A show robot's penguin holds a loose wooden staff, 12 mm thick. Design the piece on the frame's front rail that steadies the staff's lower part.

The rail is level and 10 mm square, and the piece can be slid on from its end. Take a datum on the rail's axis and look from the front. The staff's axis crosses the rail's level 11 mm to the right of the datum and 21 mm in front of it. It leans 25° from upright: going down, it moves 0.35 left and 0.23 back for each 0.91 of drop.

A magnet holds the top. To remove the staff, the crew draws it about 16 mm down its own axis, then out to the left. The rail has a 2.2 mm hole in its underside, 16 mm left of the datum.

The staff weighs about 0.2 N; expect knocks from hands. Indoor use, two a year.

The staff crosses the rail at a compound angle, and only two pieces a year are needed. Sintered PA12 makes that shape in one piece without a mould.

A square sleeve, 58 mm long, slides on the rail with 0.15 mm of play on each side and walls just under 2 mm. A 2.9 mm tapping screw from below goes through a 3.4 mm hole into the rail's pilot hole, and stops the sleeve from sliding.

The fork is drawn about the staff's own axis, so the staff lies flat in it over 10 mm. Its slot is 12.3 mm wide and opens to the left, which is the way the staff comes out. The wall round the staff is about 2.3 mm. A 5 mm thick bridge joins fork and sleeve on the closed right side, where it leaves the mouth free.

CAD program (build123d, mm):

```python
"""Rail clip. A sleeve on the front rail, with a fork that steadies the staff. It is drawn about the rail's axis."""

from build123d import *

DOWN = (Align.CENTER, Align.CENTER, Align.MAX)
M3_CLEAR = 3.4
TUBE = 10
RAIL_Y, RAIL_Z = 190, 70
CLIP_X, CLIP_L, CLIP_WALL, CLIP_SCREW = -270, 58, 2, -16
FORK_MOUTH = 12  # the way by which the staff is taken out of its fork
PIN_PLAY = 0.3
STAFF_D, STAFF_TOP, STAFF_FOOT = 12, (-174, -266, 290), (-270, -204, 42)
STAFF_WAY = Vector(STAFF_FOOT) - Vector(STAFF_TOP)
STAFF = Plane(STAFF_TOP, x_dir=Vector(0, -1, 0).cross(STAFF_WAY), z_dir=STAFF_WAY)
FORK_WAY = STAFF.z_dir.cross(Vector(-1, 0, 0)).cross(STAFF.z_dir).normalized()

eye = Location((-CLIP_X, RAIL_Y, -RAIL_Z)) * STAFF.offset((STAFF_TOP[2] - RAIL_Z) / -STAFF.z_dir.Z).location
with BuildPart() as clip:
    with BuildSketch(Plane.YZ):
        RectangleRounded(TUBE + 2 * CLIP_WALL, TUBE + 2 * CLIP_WALL, 3)
    extrude(amount=CLIP_L / 2, both=True)
    with Locations(eye):
        Cylinder(STAFF_D / 2 + 2.5, TUBE)
    with Locations((eye.position.X + STAFF_D / 2, eye.position.Y / 2, 0)):
        Box(STAFF_D, -eye.position.Y, TUBE / 2)
    Box(CLIP_L, TUBE + PIN_PLAY, TUBE + PIN_PLAY, mode=Mode.SUBTRACT)
    with BuildSketch(Plane(eye.position, x_dir=FORK_WAY, z_dir=STAFF.z_dir)):
        with Locations((FORK_MOUTH / 2, 0)):
            SlotCenterToCenter(FORK_MOUTH, STAFF_D + PIN_PLAY)
    extrude(amount=TUBE, both=True, mode=Mode.SUBTRACT)
    with Locations((CLIP_SCREW, 0, 0)):
        Cylinder(M3_CLEAR / 2, TUBE, align=DOWN, mode=Mode.SUBTRACT)

result = clip.part
```
